Please design the driven gear between the base motor of a welding robot and its hollow reducer.

The datum is the top face of the reducer's input flange.
- Flange: a 57.97 mm spigot, 6 mm high, and six M4 threads on an 88 mm circle.
- Motor pinion: 24 teeth, module 1.25, 20°, teeth thinned by 0.05 mm, 70 mm off the axis, from −1 to 17 mm.
- Ball bearing 55 × 72 × 9 on the gear's upper end, from 15 to 24 mm. It goes on before the gear is bolted down.
- Housing: a fixed face 89 mm across at 15 mm; outside it there is room up to 20 mm.
- A fixed 45 mm tube runs through the middle.

Torque is 9 N m lasting and 26 N m peak, at up to 1,140 rpm in grease. Yearly need: 1,500.

A 70 mm centre distance with 24 teeth leaves 88 for the wheel. At peak the tooth force is 26 / 0.055 = 470 N, only about 65 MPa at the root of a 13 mm face. Wear matters more, since the teeth run at 6.6 m/s. So the wheel is 16MnCr5, hobbed and case-hardened, and its register and bearing seat are ground afterwards.

The 13 mm width leaves 2 mm under the housing's fixed face. The screws lie below that face, so their heads are sunk 4 mm, flush with the wheel. On their 88 mm circle they stay outside the 72 mm bearing and can be tightened with it in place.

A 59 mm shoulder carries the bearing's inner ring at 15 mm, and the seat above it is 55.01 mm for a light press. The bore is 58 mm over the spigot and then 48 mm, which clears the tube by 1.5 mm all round.

The model, in CadQuery:

```python
"""J1 wheel."""

import math
import cadquery as cq

CLEARANCE = 4.5
HEAD = 7  # ISO 4762: head
RING_GRIP = 0.01
TUBE_D = 45
MODULE = 1.25
WHEEL_TEETH = 88
WHEEL_Z = 121
WHEEL_W = 13
WHEEL_BORE = 58
WHEEL_CIRCLE = 88  # outside the bearing, which is pressed on first
J1_BACKLASH = 0.05
WHEEL_BEARING = (55, 72, 9)
WHEEL_BEARING_Z = 136


def polar(r, degrees):
    return r * math.cos(math.radians(degrees)), r * math.sin(math.radians(degrees))


def gear_outline(module, teeth, shift=0, backlash=0.08):
    """Involute teeth of 20 degrees, the first on +x."""
    pitch, angle = module * teeth / 2, math.radians(20)
    base, root, tip = pitch * math.cos(angle), pitch + module * (shift - 1.25), pitch + module * (shift + 1.1)
    half = (module * (math.pi / 2 + 2 * shift * math.tan(angle)) - backlash) / (2 * pitch) + math.tan(angle) - angle
    radii = [root + (tip - root) * k / 2 for k in range(3)]
    flank = [(r, math.degrees(half - math.tan(math.acos(base / r)) + math.acos(base / r))) for r in radii]
    outline = cq.Workplane("XY")
    for k in range(teeth):
        middle = 360 * k / teeth
        rise = [polar(r, middle - a) for r, a in flank]
        fall = [polar(r, middle + a) for r, a in reversed(flank)]
        outline = outline.lineTo(*rise[0]) if k else outline.moveTo(*rise[0])
        outline = outline.threePointArc(rise[1], rise[2]).lineTo(*fall[0]).threePointArc(fall[1], fall[2])
    return outline.close()


HUB_Z = WHEEL_BEARING_Z - WHEEL_Z
TOP = HUB_Z + WHEEL_BEARING[2]
RECESS = 6.5
EDGE = 0.4

bore = WHEEL_BORE / 2
rim = MODULE * (WHEEL_TEETH + 2) / 2
shoulder = (WHEEL_BEARING[0] + 4) / 2
seat = (WHEEL_BEARING[0] + RING_GRIP) / 2
tube = TUBE_D / 2 + 1.5

# The profile with its outer corners chamfered
WHEEL = [
    (bore, EDGE), (bore + EDGE, 0),
    (rim - EDGE, 0), (rim, EDGE),
    (rim, WHEEL_W - EDGE), (rim - EDGE, WHEEL_W),
    (shoulder, WHEEL_W),
    (shoulder, HUB_Z - EDGE), (shoulder - EDGE, HUB_Z),
    (seat, HUB_Z),
    (seat, TOP - EDGE), (seat - EDGE, TOP),
    (tube + EDGE, TOP), (tube, TOP - EDGE),
    (tube, RECESS + EDGE), (tube + EDGE, RECESS),
    (bore, RECESS),
]

teeth = gear_outline(MODULE, WHEEL_TEETH, 0, J1_BACKLASH).extrude(TOP)

result = (
    cq.Workplane("XZ")
    .polyline(WHEEL)
    .close()
    .revolve(360, (0, 0, 0), (0, 1, 0))
    .intersect(teeth)
    .copyWorkplane(cq.Workplane("XY", origin=(0, 0, WHEEL_W)))
    .polarArray(WHEEL_CIRCLE / 2, 0, 360, 6)
    .cboreHole(CLEARANCE, HEAD + 1, 4)
)
```
